A ground steel post, 80 mm in diameter, stands in a cast seat and has to be locked against turning by a hand lever; grinding tries to turn it with 19 N·m. A blind 18 mm cross bore passes the post, its axis 45 mm from the post's axis, so it cuts into the post's bore. Along the cross bore, distances count from the point nearest the post's axis. The bore's floor is at 32 mm on the blind side. From the open side comes a sliding clamp piece that ends 7 mm short of that point, and through it an M8 lever stud that reaches 23 mm past the point. The part wanted here is the one that the stud pulls on. It must not mark the post or turn with the stud. 300 a year.

The stud draws this piece toward its partner, and both wedge against the post. It is turned from brass C360, which is softer than the ground post, and tapped M8 right through.

It is 17.96 in diameter to slide in the bore, and 20 long, from 7 to 27 mm on the blind side. That leaves 5 mm to the floor and gives the stud 16 mm of thread.

A hollow of the post's own radius is cut into its side over the inner 10 mm. There the surface lies 10 to 26 degrees off the pull, so it wedges hard. The same hollow keeps the piece from turning with the stud.

With 50 N on a 60 mm lever the stud pulls about 1,900 N, which becomes some 3,000 N against the post at each piece. At a friction of 0.1 the two pieces alone hold 0.1 × 6,000 × 0.04 = 24 N·m, and the seat's far wall adds to it.

The model, in build123d:

```python
"""Cotter nut."""

from build123d import *

Y = Vector(0, 1, 0)
Z = Vector(0, 0, 1)
CUT = Mode.SUBTRACT
FIT = 0.04  # running clearance, off the shaft
COTTER_D = 18
COTTER_OFFSET = 45
COTTER_NUT_Y = (-27, -7)
POST_D = 80


def length(span):
    return span[1] - span[0]


def aim(at, way, across=None):
    """A place whose z points along way, and whose x along across."""
    return Plane(Vector(at), x_dir=across, z_dir=way).location


def boss(d, places, way, height, mode=Mode.ADD):
    with Locations(*[aim(at, way) for at in places]):
        Cylinder(d / 2, height, align=(Align.CENTER, Align.CENTER, Align.MIN), mode=mode)


def drill(d, places, way, depth):
    boss(d, places, way, depth, CUT)


span = COTTER_NUT_Y
bore = 8

with BuildPart() as half:
    boss(COTTER_D - FIT, [(0, 0, span[0])], Z, length(span))
    chamfer(half.edges().filter_by(GeomType.CIRCLE), 0.5)
    drill(bore, [(0, 0, span[0])], Z, length(span))
    drill(POST_D - FIT, [(COTTER_OFFSET, -COTTER_D, 0)], Y, 2 * COTTER_D)

result = half.part
```
